The head of a ball launcher swings on an upright journal, driven by a stepper behind it. A two-part case encloses the drive. Design the right half, 3,000 a year.

Datum: the journal's axis, y to the rear, z from the fold hinge; widths count from the middle plane.

- Journal: 50 mm, fixed, with a 5.5 mm cross hole at z = 74.3. The case mustn't turn on it under 2.1 N m.
- Turning parts: a 55 mm tube leaves at the top. Inside the case its neck turns on the journal from z = 78 up, and is 67 mm across at most, over the sector's hub. A toothed sector of 52 mm radius sweeps 42° either side of the rear at z = 106.5 to 114.5.
- Stepper: 42.3 mm square, axis at y = 59.5, z = 57.5 to 97.5. It gets warm. Its 2.28 mm plate lies on top, and the plate's free edge on this side, 27.5 to 34.5 out, needs support.
- The pinion's hub ends at z = 121.4 and mustn't climb.
- Left half: threads for 2.9 mm screws at (y, z) = (33, 72), (94.5, 94) and (-31, 65).
- Outer cover: 40 mm inside half width; screwed on at (-23.5, 102), 35 out, and pegged at (80, 116).

The half shell follows the moving parts: a 38.5 mm radius round the journal, then a tapering tail round the stepper. Its inside, 36 mm out, clears the sector, whose corner reaches 35 mm. ABS with 2.5 mm walls is enough, as the case carries only the motor's reaction.

That reaction goes into a peg in the journal's cross hole. With one from each side, 2.1 N m over 50 mm is 42 N a peg, or under 2 MPa in shear. A shelf at the same height hugs the journal.

Two ribs form a groove for the plate's free edge, so the stepper is held on this side without a screw. The roof's underside is at z = 122, 0.6 mm above the pinion's hub, and keeps it on.

Five louvres beside the motor let heat out. Everything draws sideways from the mould. The three joining screws sit in cored wells, each with a shallow socket that locates the left half, and an outside boss brings the cover's seat to 35 mm.

CAD program (build123d, mm):

```python
"""Pan case right."""

import math
from build123d import *

WALL, THIN = 3, 2.5
DRAFT = 1
SCREW_PASS, SCREW_PILOT, SCREW_WELL, SCREW_BOSS = 3.2, 2.3, 6.2, 7  # for 2.9 mm tapping screws
CABLE_D = 5
TIE_SLOT = (1.6, 3.3)
SPIGOT_D = 5.8
SPIGOT_H = 1.2
JOURNAL_D = 50
KEY_Z = 74.3
KEY_D = 5.5
CASE_R, CASE_Z, CASE_WAIST, CASE_TAIL = 38.5, (54, 124.5), 45, (28, 103)
CASE_SCREWS = ((33, 72), (94.5, 94), (-31, 65))
CABLE_NOTCH, PAN_TIE_AT, CASE_EAR_AT = (-13, -1), (14, 63), (-43, 90)  # for cables, in the left half only
LOUVRES, LOUVRE_Z, LOUVRE_PITCH, LOUVRE_Y, LOUVRE_STEP = 5, 62.5, 5.7, (46, 97), 8
DIMPLE, DIMPLE_SEAT, COVER_PEG = (-23.5, 102), 37.5, (80, 116)
MODULE = 1
PINION_TEETH = 17
SECTOR_TEETH = 102
STEPPER_Y, STEPPER_Z, MOUNT_T = MODULE * (PINION_TEETH + SECTOR_TEETH) / 2, 97.5, 2.28
MOUNT_HALF, MOUNT_X, MOUNT_LEG = 21, 27.8, 16
MOUNT_SCREWS = ((-13.5, -8.5), (2.5, -8.5))
ELBOW_D = 55
PX = (1, 0, 0)
NX = (-1, 0, 0)
PZ = (0, 0, 1)
CUT, KEEP = Mode.SUBTRACT, Mode.INTERSECT
LEFT, RIGHT = 1, -1
MATE = {LEFT: Mode.ADD, RIGHT: CUT}


def tan(degrees):
    return math.tan(math.radians(degrees))


def outline(points):
    """A closed outline through (u, v) or (u, v, corner radius)."""
    with BuildSketch() as sketch:
        Polygon(*[p[:2] for p in points], align=None)
        for u, v, r in (p for p in points if len(p) == 3):
            fillet(sketch.vertices().sort_by_distance((u, v, 0))[0], r)
    return sketch.sketch


def both_sides(half):
    return [*half, *[(-p[0], *p[1:]) for p in half[::-1] if p[0]]]


def rect(u0, u1, v0, v1):
    return (u0, v0), (u1, v0), (u1, v1), (u0, v1)


def prism(plane, points, length, draft=DRAFT):
    """An outline drawn out from a plane; it narrows by the draft as it goes."""
    with BuildPart() as body:
        with BuildSketch(plane):
            add(outline(points))
        extrude(amount=length, taper=draft)
    return body.part


def across(points, x0, x1, draft=DRAFT):
    """A (y, z) outline drawn from x0 to x1."""
    return prism(Plane.YZ.offset(x0), points, x1 - x0, draft)


def upright(points, z0, z1, draft=DRAFT):
    """An (x, y) outline drawn from z0 to z1."""
    return prism(Plane.XY.offset(z0), points, z1 - z0, draft)


def pin(at, way, d, length, draft=DRAFT):
    """A boss, peg or cored hole: d across at its root, narrowing by the draft."""
    plane = Plane(at, z_dir=way)
    return Solid.make_cone(d / 2, d / 2 - length * tan(draft), length, plane) if draft else Solid.make_cylinder(d / 2, length, plane)


def screw_hole(y, z, side, depth=9):
    """Between two half shells: the right one passes the screw, the left one takes its thread."""
    return pin((-SPIGOT_H, y, z), PX, SCREW_PASS + 0.1 if side == RIGHT else SCREW_PILOT + 0.1, depth + SPIGOT_H, 0.6)


def spigot(y, z, side):
    """Round such a screw: a spigot on the left half, and its socket in the right one."""
    return pin((0, y, z), NX, SPIGOT_D, SPIGOT_H, 8) if side == LEFT else pin((0, y, z), PX, SPIGOT_D + 0.06, SPIGOT_H + 0.1, 8)


def screw_well(y, z, side):
    """The cored well behind such a screw's head or thread."""
    return pin((WALL if side == RIGHT else 8, y, z), PX, SCREW_WELL, 45, -0.6)


def tie_slot(y, z, x0, x1, flat=False):
    """A cable tie passes through it along x. flat: the cable runs level."""
    w, h = TIE_SLOT[::-1] if flat else TIE_SLOT
    return across(rect(y - w / 2, y + w / 2, z - h / 2, z + h / 2), x0, x1, -0.6)


BESIDE_CABLE = (CABLE_D + TIE_SLOT[0]) / 2


def handed(half, side):
    return half if side == LEFT else mirror(half, Plane.YZ)


def case_plan(inset):
    r, (tail_x, tail_y) = CASE_R - inset, CASE_TAIL
    with BuildSketch() as plan:
        add(outline(both_sides([(r, 0), (r, CASE_WAIST, 60), (tail_x - inset, tail_y - inset, 5 - inset), (0, tail_y + 0.6 - inset)])))
        Circle(r)
    return plan.sketch


def case_body(inset, start=0):
    low, high, tail = CASE_Z[0] + inset, CASE_Z[1] - inset, CASE_TAIL[1] + 2
    with BuildPart() as body:
        extrude(Pos(0, 0, low - 1) * case_plan(inset), high - low + 2)
        add(across(((-50, low), (tail - 10 - 0.4 * inset, low), (tail + 5, low + 15 + 0.4 * inset), (tail + 5, high), (-50, high)), start, 50, 0.6), mode=KEEP)
    return body.part


def case_cuts(side):
    """What the outer half of the mould forms right through the wall."""
    slots = [(LOUVRE_Z + k * LOUVRE_PITCH, LOUVRE_Y[0] + k * LOUVRE_STEP) for k in range(LOUVRES)]
    ties = [tie_slot(PAN_TIE_AT[0], PAN_TIE_AT[1] + h * BESIDE_CABLE, CASE_R - WALL, 40, True) for h in (-1, 1)] * (side == LEFT)
    return [*[across(rect(y, LOUVRE_Y[1], z, z + 2.2), 24, 40, -0.6) for z, y in slots], pin((26, *COVER_PEG), PX, 4.2, 10, 0), *ties]


def case_notches(side):
    """Openings for the journal and the turning tube, and in the left half for a cable."""
    low, high = CASE_Z
    notches = [pin((0, 0, low - 1), PZ, JOURNAL_D + 0.1, 5, 0), pin((0, 0, high - 4), PZ, ELBOW_D + 1, 5, 0)]
    return notches + [upright([(0, CABLE_NOTCH[0]), (32.5, CABLE_NOTCH[0] + 0.6, 4), (32.5, CABLE_NOTCH[1] - 0.6, 4), (0, CABLE_NOTCH[1])], low - 1, low + 4, 0)] * (side == LEFT)


side = RIGHT

low, high = CASE_Z
mount_screws, front, foot = [(STEPPER_Y + y, STEPPER_Z + z) for y, z in MOUNT_SCREWS], STEPPER_Y - MOUNT_HALF, STEPPER_Z - MOUNT_LEG
with BuildPart() as ribs:
    add(across(rect(-40, 20 if side == LEFT else 27, KEY_Z - 1.3, KEY_Z + 1.3), 40, 0, 0.6))  # the cable passes behind the left one
    if side == LEFT:  # the plate's leg stands on the ledge, and the rib ahead of it sets the gears' mesh
        add([across(rect(front + 2, front + 28, foot - 2.1, foot + 0.1), 38, 24, 0.6), across(rect(front - 2.1, front + 0.1, foot - 2, STEPPER_Z - 3), 38, 24, 0.6)])
        add([pin((38, y, z), NX, 10.4, 38 - MOUNT_X, 0.6) for y, z in mount_screws])
    else:
        for z in (STEPPER_Z - 2.3, STEPPER_Z + MOUNT_T - 0.1):
            add(across(rect(STEPPER_Y + 3, STEPPER_Y + 18, z, z + 2.4), 34, 24, 2.5))
    add([pin((0, y, z), PX, 9.4, 40, -0.6) for y, z in CASE_SCREWS])
    add(across(rect(-42, CASE_SCREWS[2][0], CASE_SCREWS[2][1] - 4.2, CASE_SCREWS[2][1] + 4.2), 0, 25, -0.6))
    add(pin((0, 0, low), PZ, JOURNAL_D + 0.1, high - low, 0), mode=CUT)
    add(pin((40, 0, KEY_Z), NX, KEY_D + 0.2, 17.5, 0.5))  # keys it to the journal
    add(pin((33, *DIMPLE), NX, SCREW_BOSS, 5))
    add(case_body(THIN / 2), mode=KEEP)
with BuildPart() as half:
    add(case_body(0))
    add(case_body(THIN, -1), mode=CUT)
    add(ribs.part)
    add(pin((DIMPLE_SEAT - THIN, *DIMPLE), NX, SCREW_BOSS, 7, -DRAFT))
    add(pin((DIMPLE_SEAT - THIN, *DIMPLE), NX, SCREW_PILOT + 0.1, 9, 0.6), mode=CUT)
    if side == LEFT:
        y, z = CASE_EAR_AT
        add(across([(1 - CASE_R, z - 7), (y - CABLE_D / 2, z - 4, 2), (y - CABLE_D / 2, z + 4, 2), (1 - CASE_R, z + 7)], 0, THIN, 0))
        add(tie_slot(y + BESIDE_CABLE, z, 0, THIN), mode=CUT)
        for y, z in mount_screws:
            add([pin((MOUNT_X, y, z), PX, SCREW_PASS, THIN, 0), pin((MOUNT_X + THIN, y, z), PX, SCREW_WELL, 12, -0.6)], mode=CUT)
    add(case_notches(side), mode=CUT)
    add(case_cuts(side), mode=CUT)
    for y, z in CASE_SCREWS:
        add(spigot(y, z, side), mode=MATE[side])
        add([screw_hole(y, z, side), screw_well(y, z, side)], mode=CUT)

result = handed(half.part, side)
```
